- What it does: carries two levelling bolts inside a leg of a cassette elevator. The machine's deck rests on their heads.
- Datum: inner face of the leg's upright wall, at mid length. Distances run out from the wall and along it.
- Leg: S235, 3 mm thick, 166 long. Two upright S235 ribs, 41.5 either side of the middle, reach 26 out from the wall and end under this part.
- Levelling bolts: M5, vertical, 15 out and 73 either side. Each is turned to set height and locked with a nut on top.
- Foot screws: below this part, 23 out and 75 either side. A 4 mm hex key must reach them from above.
- Load: 30 N down on each bolt.
- The leg is painted after assembly. Quantity: 240 a year.

A flat strip of S235, 26 x 166 x 3 mm, welds to the leg's wall and both ribs, which are the same steel. It is as long as the leg and as deep as the ribs, so every edge that needs a weld has one.

The levelling bolts run in M5 threads cut straight into the sheet. That is only 3.75 turns, but each carries just 30 N and a nut locks it. In bending, counting only a 20 mm strip out from the wall, 30 x 15 / (20 x 3² / 6) = 15 MPa.

Two notches 5.5 mm wide, open to the free edge, let the 4 mm key down to the foot screws. They leave 3 mm of steel beside each threaded hole.

The strip is laser-cut, tapped in a jig, and powder coated together with the leg after welding. Both M5 threads are plugged for the coating, as powder in them would keep the levelling bolts from turning.

The model, in CadQuery:

```python
"""Leg shelf."""

import cadquery as cq

LEG_X = 101
LEG_L = 166
LEG_T = 3
FOOT_SCREW_X, FOOT_SCREW_Y = 75, 75
SIDE_SCREW_Y = 73
SHELF_W = 26
KEY_NOTCH = 5.5  # lets a key down to the foot screws
JACK_X = 83
DECK_W = 2 * (LEG_X - LEG_T)

shelf = (
    cq.Workplane("XY")
    .box(SHELF_W, LEG_L, LEG_T, centered=(True, True, False))
    .translate((-SHELF_W / 2, 0, 0))
    .pushPoints([(-SHELF_W, y) for y in (-FOOT_SCREW_Y, FOOT_SCREW_Y)])
    .slot2D(2 * (FOOT_SCREW_X - DECK_W / 2 + SHELF_W) + KEY_NOTCH, KEY_NOTCH)
    .cutBlind(LEG_T)
    .pushPoints([(JACK_X - DECK_W / 2, y) for y in (-SIDE_SCREW_Y, SIDE_SCREW_Y)])
    .circle(5 / 2)
    .cutBlind(LEG_T)
)

result = shelf
```
